Please design the landing leg for a quadcopter of about 1 kg. Legs stand in pairs, 13 mm apart face to face, under each front arm.

Datum: ground level, with u running inboard from the foot. The arm's lower plate lies from 57 to 58.5 mm up and has a slot 1.6 mm wide and 30.5 mm long, centred at u = 29. The upper plate's underside is at 71.5 mm, with a slot for a 10 mm tab, also at u = 29; that plate is 1.5 mm thick. Posts between the pair, at u = 12 and 50, hold the two arm plates together. A 13 mm M3 spacer joins the pair at u = 6, 12 mm up. The leg goes in from above, before the upper plate is fitted.

A bad landing puts 75 N upward or 15 N sideways on each leg. We need 2,000 a year, light and cheap.

The slots fix the sheet at 1.5 mm. I rout the leg from G10 glass-epoxy laminate; phenolic laminate is cheaper at this thickness, but too weak for the sideways load.

The leg slants outward from a 28 mm neck to a narrow rounded foot, so it slides down through the slot. Its head is 36 mm wide, and the shoulders rest on the lower plate. An upward load at the foot tips the head against the upper plate, near the posts that hold it down. One tab locates the top, and round reliefs under the shoulders let them seat flat.

A window and a teardrop hole lighten the leg; the window saves nearly 1 g. It also leaves only some 10 mm of material at the lower plate. With no help from the foot spacer, 15 N x 57 mm over 3.8 mm³ gives 220 MPa. G10 bears roughly 340 MPa in bending, 1.5 times as much. Phenolic laminate bears only roughly 120 MPa, so a hard sideways landing could break a leg made of it. Without the window the same section would see about 83 MPa, but the one beside the teardrop would still see about 130 MPa.

CAD program (build123d, mm):

```python
"""Leg, lying flat: x is the brief's u, y is the height above ground."""

import math
from build123d import *

T = 1.5  # every frame plate
GAP = 13  # between two plates: the standoffs' length
TAB, TAB_CORNER = 10, 0.4
RELIEF = 1  # radius of the notch at a tab's root
M3_CLEAR = 3.2
Z_LOWER = 57
Z_FLOOR = Z_LOWER + T
Z_UPPER = Z_FLOOR + GAP
LEG_FOOT, LEG_NECK, LEG_HEAD = (-5, 6.5), (15, 43), (11, 47)
LEG_SCREW, LEG_EYE, LEG_EYE_D = (6, 12), (2, 4.5), 3
LEG_WINDOW = [(21, 62, 2), (17, 47, 6), (22, 32, 2), (40, 62, 2)]
LEG_DROP, LEG_DROP_R, LEG_DROP_TIP = (14, 27), 5.5, (13, 42)
SIDES = (-1, 1)  # left and right, seen from in front


def pair(x, y):
    return [(side * x, y) for side in SIDES]


LEG_TAB = sum(LEG_HEAD) / 2


def outline(corners):
    """A face through corners (x, y), or (x, y, radius) where they are rounded."""
    with BuildSketch() as face:
        with BuildLine():
            Polyline(*[corner[:2] for corner in corners], close=True)
        make_face()
        for x, y, *radius in corners:
            if radius:
                fillet(face.vertices().sort_by_distance((x, y, 0))[0], radius[0])
    return face.sketch


def add_reliefs(width):
    with Locations(*pair(width / 2 + RELIEF, 0)):
        Circle(RELIEF, mode=Mode.SUBTRACT)


def add_tabs(places):
    """Tabs on an edge, flush with the plate that they enter, rounded to lead in and relieved at the root."""
    with Locations(*places):
        RectangleRounded(TAB, 2 * T, TAB_CORNER)
        add_reliefs(TAB)


def cut_holes(places, d=M3_CLEAR):
    with Locations(*places):
        Circle(d / 2, mode=Mode.SUBTRACT)


def teardrop():
    centre, tip = Vector(LEG_DROP), Vector(LEG_DROP_TIP)
    way, turn = (tip - centre).normalized() * LEG_DROP_R, math.degrees(math.acos(LEG_DROP_R / (tip - centre).length))
    a, b = (centre + way.rotate(Axis.Z, side * turn) for side in SIDES)
    with BuildSketch() as drop:
        with BuildLine():
            Polyline(a, tip, b)
            ThreePointArc(b, centre - way, a)
        make_face()
        fillet(drop.vertices().sort_by(Axis.Y)[-1], 1.5)
    return drop.sketch


(toe, heel), (outer, inner), (left, right) = LEG_FOOT, LEG_NECK, LEG_HEAD
with BuildPart() as leg:
    with BuildSketch():
        add(outline([(toe, 0, 4), (heel, 0, 6), (inner, Z_FLOOR), (right, Z_FLOOR), (right, Z_UPPER),
                     (left, Z_UPPER), (left, Z_FLOOR), (outer, Z_FLOOR)]))
        cut_holes([(outer - RELIEF / 2, Z_FLOOR - RELIEF / 2), (inner + RELIEF / 2, Z_FLOOR - RELIEF / 2)], 2 * RELIEF)
        add_tabs([(LEG_TAB, Z_UPPER)])
        add(outline(LEG_WINDOW), mode=Mode.SUBTRACT)
        add(teardrop(), mode=Mode.SUBTRACT)
        cut_holes([LEG_SCREW])
        cut_holes([LEG_EYE], LEG_EYE_D)
    extrude(amount=T)

result = leg.part
```
